Each folding blade of a drone's propeller swings on a post of this kind. Datum: the hub's bottom face; heights upward, on the pivot's axis.

- Hub bar: 10.00 mm hole, from 4 to 11 mm. Below it, 4 mm is free down to the motor.
- Above the bar come springs and a washer, then the blade's brass bush, 10 mm bore, from 13 to 19.5 mm, then a washer up to 20 mm.
- A top plate with an 8 mm hole lies from 20 to 23 mm. An M5 x 12 screw with a 1 mm washer holds it down.
- The blade pulls sideways with 2.6 kN at full speed. The screw must take none of it.
- The plate must clamp solid without pinching the blade.
- The blade turns by hand and settles in flight; wet and dusty.
- 2,400 a year.

The post has to be a bearing, a spacer and a nut at once. All its features are round and on one axis, so it is turned, drilled and tapped in one chucking, from 303 stainless, which cuts well and needs no coating where the bush runs.

From below, a 13 mm flange seats under the bar, so tightening the screw can't draw the post out. A 10.03 mm seat presses into the hub. The journal is 9.95 mm, free in the bush. At 20 mm a shoulder carries the plate, so the clamping force goes through steel and never through the blade. A 7.95 mm pilot enters the plate and stops 0.3 mm below its top, so the washer bears on the plate.

Hub and plate thus share the pull. If the plate gave nothing, 2.6 kN acting 5.25 mm above the bar would bend the hollow section to 151 MPa, still under the steel's yield.

The model, in build123d:

```python
"""Blade post."""

from build123d import *

TAP_DRILL = {3: 2.5, 4: 3.3, 5: 4.2, 6: 5}
PRESS = 0.03  # interference of turned press fits
HUB_FOOT_T = 4
HUB_BAR_T = 7
BLADE_PIN_D = 10
ROOT_T = 6.5
WASHER_T = 0.5
HUB_PLATE_T = 3
PLATE_HOLE, PIVOT_PLAY, PIVOT_FLANGE, PIVOT_THREAD_L = 8, 0.05, (13, 1.5), 13  # the post is pressed into the hub and piloted in the plate: double shear, none on the screw
DISH_FITTED = 0.75
HUB_H = HUB_FOOT_T + HUB_BAR_T + 2 * DISH_FITTED + ROOT_T + 2 * WASHER_T
UP = (Align.CENTER, Align.CENTER, Align.MIN)
CUT = Mode.SUBTRACT


def rod(d, start, end, mode=Mode.ADD):
    """A cylinder between two points."""
    way = Vector(end) - Vector(start)
    with Locations(Plane(start, z_dir=way)):
        Cylinder(d / 2, way.length, align=UP, mode=mode)


def turned(profile, mode=Mode.ADD, at=Location(), arc=360):
    """Revolves (radius, z) corners about the z axis of at."""
    add(at * Solid.revolve(Face(Wire.make_polygon([(r, 0, z) for r, z in profile])), arc, Axis.Z), mode=mode)


def blade_post_profile():
    """Heights are the hub's. The screw clamps the plate on its shoulder, whatever the blade's thickness."""
    (flange, thick), bar, top = PIVOT_FLANGE, HUB_FOOT_T + HUB_BAR_T, HUB_H + HUB_PLATE_T - 0.3
    seat, journal, pilot = (BLADE_PIN_D + PRESS) / 2, (BLADE_PIN_D - PIVOT_PLAY) / 2, (PLATE_HOLE - PIVOT_PLAY) / 2
    return [(0, top), (pilot - 0.4, top), (pilot, top - 0.4), (pilot, HUB_H), (journal - 0.2, HUB_H), (journal, HUB_H - 0.6), (journal, bar), (seat, bar - 0.5),
            (seat, HUB_FOOT_T), (flange / 2, HUB_FOOT_T), (flange / 2, HUB_FOOT_T - thick), (0, HUB_FOOT_T - thick)]


top = blade_post_profile()[0][1]
with BuildPart() as post:
    turned(blade_post_profile())
    Hole(TAP_DRILL[5] / 2)
    rod(5, (0, 0, top), (0, 0, top - PIVOT_THREAD_L), CUT)

result = post.part
```
